If a robot's base axis overruns, a lug on the turning body hits this pin. It must absorb 167 J once, without breaking, and then be replaced; the castings on either side must survive.

Datum: the top face of the fixed boss and the pin's upright axis, z up. The boss has an 18 mm reamed hole, 44 mm deep and open below. An M6 set screw comes in from the side at z −22. The lug is 22 mm wide and its underside passes at z 34. The turning body's underside is at z 59. A bought polyurethane bush, 26 mm outside, 17.6 mm inside and 53 mm long, goes over the pin to soften light touches. Workshop air with spatter. 400 a year, plus spares.

The pin should bend, so I turn it from S355 and leave it soft. A hardened pin could snap and let the lug past.

As the pin leans away, the lug's lower edge bears on it, so the lever is 34 mm. S355 bar over 16 mm thick yields at 345 MPa, so at 18 mm diameter the full yield moment is 18³/6 × 345 = 335 Nm, or 9.9 kN at the lug. Absorbing 167 J then takes up to 17 mm of bending, and less as the steel hardens. A test must confirm it.

The shank is 17.96 mm, a sliding fit, and 42 mm deep, well past the set screw. A collar 24 mm wide and 3 mm high rests on the boss and sets the height; the bush stands on it. The top clears the turning body by 3 mm. A bent pin can be driven out from below.

CAD program (FreeCAD, mm):

```python
"""Stop pin."""

import FreeCAD as App
import Part
from FreeCAD import Vector

FIT = 0.04
LEAD = 0.5

STOP_D = 18

fit_r = (STOP_D - FIT) / 2
collar_r = 24 / 2
stop_r = STOP_D / 2

# The (radius, z) line of stepped diameters, with a lead-in on each proud corner
line = [
    (0, -42),
    (fit_r - LEAD, -42),
    (fit_r, -42 + LEAD),
    (fit_r, 0),
    (collar_r - LEAD, 0),
    (collar_r, LEAD),
    (collar_r, 3 - LEAD),
    (collar_r - LEAD, 3),
    (stop_r, 3),
    (stop_r, 56 - LEAD),
    (stop_r - LEAD, 56),
    (0, 56),
]

profile = Part.Face(Part.makePolygon([Vector(r, 0, z) for r, z in line + line[:1]]))
pin = profile.revolve(Vector(0, 0, 0), Vector(0, 0, 1), 360)

result = pin
Part.show(result)
```
